This part turns the swing of a hand lever into oil pressure in a portable puller. Positions are along the pump's axis, from the lever's pin with the lever fully down.

- Barrel: 9 mm honed bore. Its mouth is 14.4 mm below the pin; the valve block closes the bore 108.1 mm below the pin.
- Stroke: 19.5 mm upward. The pump must clear its own air, so little room may be left at the bottom.
- Oil pressure: 825 bar. The seal must stay in the lowest 30 mm of the bore.
- Lever: two cheeks 12.6 mm apart, with a cross pin of 7.88 mm. A bridge joins the cheeks above the pin and swings with them; its nearest edge is 9.9 mm from the pin's axis.
- A nut round the barrel's mouth ends 14.1 mm below the pin.
- With the lever up, the linkage also pushes sideways at the pin, with up to about 700 N.
- Thousands of strokes under load; 3,000 pieces a year.

The oil pushes back with 63.6 mm² × 82.5 MPa = 5.2 kN. The side force matters more: with the lever up, the pin is 35 mm above the guiding bore, so 700 N × 35 mm/70.6 mm³ gives about 350 MPa of bending. Hardened 42CrMo4 takes that, and grinding to 8.96 mm gives the bore a smooth partner.

The rod ends 107 mm below the pin, 1.1 mm from the valve block, to keep the dead room small.

A groove 6.6 mm across and 4.2 mm wide, centred 101 mm below the pin, holds a 1.5 mm O-ring between two 1 mm PTFE backup rings. They close the gap that the rubber would be forced into. The seal is still a wearing part at this pressure.

The head is 16 mm across and high, milled to 12 mm to fit between the cheeks, with a reamed 8 mm eye. The pin presses there with only 55 MPa. The top edge is bevelled by 3 mm, which brings its corners to 9.4 mm from the pin's axis, so that the lever's bridge swings past them; square corners would reach 11.3 mm and strike it.

The model, in CadQuery:

```python
"""Plunger."""

import cadquery as cq

CORD_GROOVE = 2.2
CORD_DEPTH = 1.2
PLUNGER_D, PLUNGER_PLAY, PLUNGER_L, PLUNGER_SEAL, BACKUP_T = 9, 0.04, 107, -101, 1
PLUNGER_HEAD_D, PLUNGER_HEAD_H, PLUNGER_FLATS, PLUNGER_BEVEL = 16, 16, 12, 3  # its eye lies between the lever's cheeks
PIN_D = 8


def band(inner, outer, z, width):
    """A ring or groove whose middle is at z."""
    return cq.Workplane("XY", origin=(0, 0, z - width / 2)).circle(outer / 2).circle(inner / 2).extrude(width)


d, neck = PLUNGER_D - PLUNGER_PLAY, -PLUNGER_HEAD_H / 2
rod = (
    cq.Workplane("XY", origin=(0, 0, -PLUNGER_L))
    .circle(d / 2)
    .extrude(PLUNGER_L + neck)
    .faces("<Z")
    .edges()
    .chamfer(0.6)
)
head = (
    cq.Workplane("XY", origin=(0, 0, neck))
    .circle(PLUNGER_HEAD_D / 2)
    .extrude(PLUNGER_HEAD_H)
    .faces(">Z")
    .edges()
    .chamfer(PLUNGER_BEVEL)
    .intersect(cq.Workplane("XY").box(2 * PLUNGER_HEAD_D, PLUNGER_FLATS, 2 * PLUNGER_HEAD_H))
)
pin_hole = cq.Workplane("XZ").circle(PIN_D / 2).extrude(PLUNGER_FLATS, both=True)

plunger = (
    rod.union(head)
    .cut(band(PLUNGER_D - 2 * CORD_DEPTH, PLUNGER_D, PLUNGER_SEAL, CORD_GROOVE + 2 * BACKUP_T))
    .cut(pin_hole)
)

result = plunger
```
